Top of a toy quadcopter's body, over its wiring and under its tail lamp. Datum: craft centre on the seam plane, +y to the tail, mm.

- Lower shell: four arms at 45 degrees, 20.3 wide where this shell ends, 102.5 out. The seam lies 50 out fore and aft and 46 at the sides.
- Its eight screw posts stand 38 and 98 along the arms, tops at z 11.5 and 3.5, each with a cup 3.0 wide whose rim rises 1.2 higher. 1.4 mm screws rise 4.2 above the tops.
- Its locating tabs rise 1.4, 0.85 inside the seam.
- Motor covers carry the arms' upper skin on from 102.6 out; the motors' leads come in through this shell's open ends.
- Lamp: flat seat at z 29.5; 1.4 mm screws at (0, 42), 3 deep, and (±4.2, 36.5), 6.8 deep; 1.6 peg at (0, 36); lead slot 3.2 x 5.2 at (-4.4, 42.6).
- Blades sweep 79.5 about (±95, ±95); stay below z 21 there.
- Let warm air out.
- Survive a 1.7 J fall on to the lamp.
- 100,000 a year.

A fall on to the lamp decides the material: polypropylene bends and springs back. The shell is one injection moulding with a 0.7 mm skin. Fed at the dome, the plastic runs about 107 mm to an arm's end, 150 times the skin, which a free-flowing grade fills.

The crown is a shallow sphere of 470 mm radius, so the arms fall away under the blades. A dome gives height for the wiring. A spine 16 mm wide runs back from it and carries the lamp's flat seat.

Eight slim bosses, 2.8 mm across, drop into the lower shell's cups. Their pilot holes are cored up to the skin, so no solid plug of plastic lies behind the visible face. The ring left round each hole is 0.95 mm thick, more than the skin, so a faint sink mark may still show there; look for it on the first mouldings. The lamp's screws get 3.3 mm bosses, closed at the bottom.

Each of the eight flanks has five slots 1.3 mm wide for air. They are cut upright, so the mould forms them without slides.

The model, in CadQuery:

```python
"""Upper shell. Here z runs from the floor: the brief's seam plane, its z 0, lies at 68.5."""

import math
import cadquery as cq

ARMS = {"front left": 225, "front right": 315, "rear right": 45, "rear left": 135}
WALL = 0.8
SKIN = 0.7
DRAFT = 0.6
SCREW_L = 5
LONG_SCREW_L = 8
PILOT_D = 1.1
BOSS_D = 3.3
SLIM_BOSS_D, TIP_ROOM = 2.8, 0.6  # bosses behind a face that shows, and the room beyond the tip of each lamp screw
PEG_HOLE = 1.8
SEAM_Z, UPPER_BAND, LOWER_BAND = 68.5, 2.2, 3.5
NECK = ((126, 13.4), (116, 10.9), (107, 10.2))
END_FLANK = NECK + ((93, 10.8), (77, 12.8), (63, 17), (48.5, 24.6), (35.4, 35.4))
SIDE_FLANK = NECK + ((93, 10.5), (77, 11.8), (60, 15.4), (45, 22.4), (32.7, 32.7))
FLANKS = ((225, END_FLANK), (315, SIDE_FLANK), (45, END_FLANK), (135, SIDE_FLANK))
UPPER_LEAN, LOWER_LEAN = (0.5, [(0.5, 68, 120)]), (0.26, [(0.16, 35, 65), (0.24, 86, 116)])
CROWN_Z, CROWN_R, CREASE_R = 88.5, 470, 1.5
DOME_Z, DOME_R_ACROSS, DOME_R_ALONG, DOME_FOOT_Z = 101, 43.3, 63.4, 85.5
SPINE_W, SPINE_Y, SPINE_Z = 16, (5, 48), 98
COVER_SEAM = 102.5
VENTS, VENT_W, VENT_SKEW = 5, 1.3, 12
UPPER_VENT_FIRST, UPPER_VENT_PITCH, UPPER_VENT_Z, UPPER_VENT_FALL, UPPER_VENT_H = 67, 5.8, 77.4, 1.0, 4.8
SHELL_SCREWS = ((38, 80), (98, 72))  # along each arm, and the height where well and boss meet
LAMP_Y = 48.5
LAMP_SCREW_Y, LAMP_PEG_Y, LAMP_BOLTS = -6.5, -12.5, [(x, -12) for x in (-4.2, 4.2)]  # from the lamp's middle
LAMP_SLOT_AT, LAMP_SLOT = (-4.4, -5.9), (3.2, 5.2)  # passes the lamp's plug
LAMP_FLOOR = 1.2
LIGHT_BOARD_T = 0.8


def tan(degrees):
    return math.tan(math.radians(degrees))


def ease(value, start, end):
    t = min(max((value - start) / (end - start), 0), 1)
    return t * t * (3 - 2 * t)


def turn(angle):
    return cq.Location((0, 0, 0), (0, 0, 1), angle)


def bodies(shapes):
    return cq.Workplane().newObject(shapes)


def post(x, y, d, free, root, draft=DRAFT):
    """An upright boss or core pin: d across at its free end, thicker toward its root."""
    h, at, way = abs(root - free), cq.Vector(x, y, free), cq.Vector(0, 0, root - free)
    if draft:
        return cq.Solid.makeCone(d / 2, d / 2 + h * tan(draft), h, at, way)
    return cq.Solid.makeCylinder(d / 2, h, at, way)


def slab(x, y, w, l, free, root, r, draft=DRAFT):
    """An upright rib or pocket: w by l at its free end, larger toward its root."""
    more = abs(root - free) * tan(draft)
    free_rim = cq.Sketch().rect(w, l).vertices().fillet(r)
    root_rim = cq.Sketch().rect(w + 2 * more, l + 2 * more).vertices().fillet(r + more)
    return (
        cq.Workplane("XY", origin=(x, y, free))
        .placeSketch(free_rim, root_rim.moved(cq.Location(cq.Vector(0, 0, root - free))))
        .loft(ruled=True)
    )


def on_arms(shapes):
    return [s.moved(turn(angle)) for angle in ARMS.values() for s in shapes]


def seam_line(flank):
    """A flank at the seam, from the arm on +x to the arm on +y."""
    points = [*flank, *((v, u) for u, v in flank[-2::-1])]
    return cq.Edge.makeSpline([cq.Vector(u, v, 0) for u, v in points])


def flank_at(flank, t):
    """A point of the seam, and the way inward from it."""
    line = seam_line(flank)
    way = line.tangentAt(t)
    return line.positionAt(t), cq.Vector(-way.y, way.x, 0)


def flank_inset(point, z, wall=0):
    """How far the flank lies inside the seam at height z: an upright band, then a slope that flattens toward the neck."""
    band, (lean, gains) = (UPPER_BAND, UPPER_LEAN) if z > SEAM_Z else (LOWER_BAND, LOWER_LEAN)
    lean += sum(gain * ease(max(point.x, point.y), start, end) for gain, start, end in gains)
    rise = abs(z - SEAM_Z)
    return min(rise, band) * tan(2) + max(rise - band, 0) * lean + wall * (math.hypot(1, lean) if rise > band - 0.01 else 1)


def beside_flanks(levels, wall):
    """The four spaces between the arms."""
    spaces = []
    for angle, flank in FLANKS:
        stations, rims = [flank_at(flank, k / 24) for k in range(25)], []
        for z in levels:
            line = [p + inward * flank_inset(p, z, wall) + cq.Vector(0, 0, z) for p, inward in stations]
            corner = cq.Vector(170, 170, z)
            rims.append(
                cq.Wire.assembleEdges(
                    [
                        cq.Edge.makeSpline(line, parameters=list(range(25))),
                        cq.Edge.makeLine(line[-1], corner),
                        cq.Edge.makeLine(corner, line[0]),
                    ]
                )
            )
        spaces.append(cq.Solid.makeLoft(rims, True).moved(turn(angle)))
    return spaces


def flank_places(along):
    """Where all eight flanks are that far along their arm: the seam point, a frame there with x inward, and the side of the arm."""
    places = []
    for angle, flank in FLANKS:
        low, high = 0, 0.5
        for _ in range(16):
            t = (low + high) / 2
            low, high = (t, high) if flank_at(flank, t)[0].x > along else (low, t)
        for side, (point, inward) in ((1, flank_at(flank, t)), (-1, flank_at(flank, 1 - t))):
            frame = cq.Plane(origin=point, xDir=inward, normal=(0, 0, 1))
            places.append((point, turn(angle) * cq.Location(frame), side))
    return places


def crown_z(r):
    return CROWN_Z - CROWN_R + math.sqrt(CROWN_R**2 - r**2)


def vents(first, pitch, z_first, step, high):
    """A row of slots in each flank; they run from z toward the crown (high > 0) or the belly."""
    slots = []
    for k in range(VENTS):
        z = z_first + k * step
        slot = slab(-3, 0, 6, VENT_W, z, z + 1.6 * high, r=0.6).val()
        for point, place, side in flank_places(first + k * pitch):
            end = cq.Location((flank_inset(point, z + high), 0, 0), (0, 0, 1), side * VENT_SKEW)
            slots.append(slot.moved(place * end))
    return slots


def upper_vents():
    return vents(UPPER_VENT_FIRST, UPPER_VENT_PITCH, UPPER_VENT_Z, -UPPER_VENT_FALL, UPPER_VENT_H)


def upper_skin(wall):
    """The upper shell's outside, or with a wall the room in it."""
    base, reach = SEAM_Z - bool(wall), COVER_SEAM + 2 * bool(wall)

    end_r = math.sqrt((DOME_R_ALONG - wall) ** 2 - 50**2) - (DOME_R_ALONG - DOME_R_ACROSS)
    dome = (
        cq.Workplane("XY", origin=(0, 0, DOME_Z - DOME_R_ACROSS))
        .moveTo(0, -50)
        .lineTo(end_r, -50)
        .threePointArc((DOME_R_ACROSS - wall, 0), (end_r, 50))
        .lineTo(0, 50)
        .close()
        .revolve(180, (0, 0, 0), (0, -1, 0))
        .intersect(
            cq.Workplane("XY", origin=(0, 0, DOME_FOOT_Z - wall)).box(200, 200, 50, centered=(True, True, False))
        )
    )

    spine = slab(0, sum(SPINE_Y) / 2, SPINE_W - 2 * wall, SPINE_Y[1] - SPINE_Y[0] - 2 * wall, SPINE_Z - wall, SEAM_Z + 3, r=3 - wall, draft=2)
    spine = spine.faces(">Z").edges().fillet(1.4 - wall)

    return (
        cq.Workplane("XY", origin=(0, 0, base))
        .box(2 * reach, 2 * reach, 30, centered=(True, True, False))
        .rotate((0, 0, 0), (0, 0, 1), 45)
        .intersect(cq.Workplane("XZ", origin=(0, 0, CROWN_Z - CROWN_R)).sphere(CROWN_R - wall))
        .cut(bodies(beside_flanks((SEAM_Z - 2, SEAM_Z + UPPER_BAND, CROWN_Z + 2), wall)))
        .faces("%SPHERE")
        .edges()
        .filter(lambda e: e.Length() > 30)
        .fillet(CREASE_R - wall)
        .union(dome)
        .union(spine)
    )


def lamp_slot(low, high):
    x, y = LAMP_SLOT_AT
    return slab(x, LAMP_Y + y, *LAMP_SLOT, low, high, r=0.5, draft=0).val()


def lamp_screw_tips():
    floor = SPINE_Z + LAMP_FLOOR
    return [(0, LAMP_Y + LAMP_SCREW_Y, floor + LIGHT_BOARD_T - SCREW_L), *((x, LAMP_Y + y, floor - LONG_SCREW_L) for x, y in LAMP_BOLTS)]


def upper_openings():
    """Vents, and the holes for the lamp's peg, plug and screws."""
    under = SPINE_Z - SKIN - 0.5
    peg = post(0, LAMP_Y + LAMP_PEG_Y, PEG_HOLE, under, SPINE_Z + 1, 0)
    pilots = [post(x, y, PILOT_D, tip - TIP_ROOM, SPINE_Z + 1, 0) for x, y, tip in lamp_screw_tips()]
    return [*upper_vents(), peg, lamp_slot(under, SPINE_Z + 1), *pilots]


def upper_room():
    bosses = on_arms([post(u, 0, SLIM_BOSS_D, z, CROWN_Z) for u, z in SHELL_SCREWS])
    lamp_bosses = [post(x, y, BOSS_D, tip - TIP_ROOM - WALL, SPINE_Z) for x, y, tip in lamp_screw_tips()]
    pins = on_arms([post(u, 0, PILOT_D - 0.1, crown_z(u + PILOT_D / 2) - SKIN, z) for u, z in SHELL_SCREWS])  # cored to the skin, against sink
    return upper_skin(SKIN).cut(bodies(bosses)).cut(bodies(lamp_bosses)).union(bodies(pins))


result = upper_skin(0).cut(upper_room()).cut(bodies(upper_openings()))
```
